- Side wall of a toasting chamber: it keeps heat off the outer case and leads crumbs to an opening in the base. One piece should fit left and right.
- Datum: x inward from the chamber's side plane, y from mid-length, z from the counter.
- End walls: inner faces at y ±72. Their flanges lie against the side plane, with 3.1 mm holes at y ±79, z 94 and 200.
- Roof at z 214.
- Nearest heating card: x 8.5, lower edge at z 84.
- Base: top at z 22.8, crumb opening's edge at x 24.5, M4 screws from below at x 6, y ±40.
- A foot's 7 mm square nut stands on the base at x 0.5, 62 mm behind mid-length.
- Wiring runs outside the chamber at x 11.5, z 38.
- The case's side is 26 mm outside the side plane.
- 6,000 a year, two per toaster.

One folded sheet does both jobs. Its upper part is a flat wall, 168 mm long, that covers the end walls' flanges and their rivet holes. Below the cards, at z 80, it turns in at 35° from vertical. That is steep enough for dry crumbs to slide, and it covers the 24.5 mm to the opening in 35 mm of height. It then drops straight to the base and turns outward as a foot.

The wiring runs in the space under the slope, outside the crumbs' path.

The chute is 143.2 mm long, which leaves 0.4 mm to each end wall. The foot has two 4.5 mm holes, and an M4 square nut is welded on top over each, to take the screw from below; the model leaves these two nuts out. The foot's outer corners are notched 10 mm deep to clear the nut on the base. That nut needs only one notch, but with both the piece is the same end for end, so it fits either side when turned round.

It is laser cut from 0.8 mm stainless 430 and folded, which needs no die.

The model, in OpenSCAD:

```openscad
// Heat shield. Its inner face lies on YZ and looks toward -x. Below the cards it slopes in to the crumb window, and stands on a foot.

$fn = 96;
eps = 0.01;

T = 0.8;
BEND_R = 1;
RELIEF = 1.5;
SEAM = 0.4;
NOTCH = T + BEND_R + RELIEF / 2;  // a corner notch reaches past the bend
M4_CLEAR = 4.5;
RIVET_HOLE = 3.1;
FOOT_H = 22;
FLOOR = FOOT_H + T;
WING_X = 74.5;
CHAMBER_W = 161;
CHAMBER_L = 144;
CHAMBER_TOP = 214;
FLANGE = 12;
FLANGE_HOLE = 7;
RIVET_ZS = [94, 200];
// the shields close in to a chute over the tray
KNEE_Z = 80;
CHUTE_ANGLE = 35;
WINDOW_W = 112;
LEG_L = 100;
LEG_NOTCH = 10;
LEG_SCREW_Y = 40;
RIVET_Y = CHAMBER_L / 2 + FLANGE_HOLE;
LEG_HOLES = [for (side = [-1, 1]) [WING_X - CHAMBER_W / 2, side * LEG_SCREW_Y]];

run = (CHAMBER_W - WINDOW_W) / 2;
chute_z = KNEE_Z - run / tan(CHUTE_ANGLE);

// centres of the three bends, from the knee down to the foot
knee = [-BEND_R, KNEE_Z + (T + BEND_R) * tan(CHUTE_ANGLE / 2)];
sill = [T - run + BEND_R, chute_z - BEND_R * tan(CHUTE_ANGLE / 2)];
heel = [T - run + BEND_R, FLOOR + T + BEND_R];

function arc(centre, r, from, to) =
    let (steps = ceil(abs(to - from) * $fn / 360))
    [for (i = [0 : steps])
        let (a = from + (to - from) * i / steps)
        centre + r * [cos(a), sin(a)]];

// one side of the folded sheet, with its radius at the knee and at the two lower bends
function sheet_side(x, z, knee_r, lower_r) = concat(
    [[x, KNEE_Z + NOTCH + eps]],
    arc(knee, knee_r, 0, -CHUTE_ANGLE),
    arc(sill, lower_r, 180 - CHUTE_ANGLE, 180),
    arc(heel, lower_r, 180, 270),
    [[0, z]]
);

// the two sides of the folded sheet, from the knee down to the foot
face = sheet_side(T, FLOOR + T, BEND_R + T, BEND_R);
back = sheet_side(0, FLOOR, BEND_R, BEND_R + T);

module chute() {
    rotate([90, 0, 0])
        linear_extrude(CHAMBER_L - 2 * SEAM, center = true)
            polygon(concat(face, [for (i = [len(back) - 1 : -1 : 0]) back[i]]));
}

module shield() {
    rotate([90, 0, 90])
        linear_extrude(T)
            difference() {
                translate([-CHAMBER_L / 2 - FLANGE, KNEE_Z + NOTCH])
                    square([CHAMBER_L + 2 * FLANGE, CHAMBER_TOP - KNEE_Z - NOTCH]);
                for (y = [-RIVET_Y, RIVET_Y], z = RIVET_ZS)
                    translate([y, z])
                        circle(d = RIVET_HOLE);
            }
    chute();
}

// room for the rear foot's nut
module notches() {
    for (y = [-CHAMBER_L / 2, CHAMBER_L / 2])
        translate([0, y, FLOOR + T / 2])
            cube([2 * LEG_NOTCH, CHAMBER_L - LEG_L, T + 2 * eps], center = true);
}

module screw_holes() {
    for (p = LEG_HOLES)
        translate([p[0], p[1], FLOOR - eps])
            cylinder(d = M4_CLEAR, h = T + 2 * eps);
}

difference() {
    shield();
    notches();
    screw_holes();
}
```
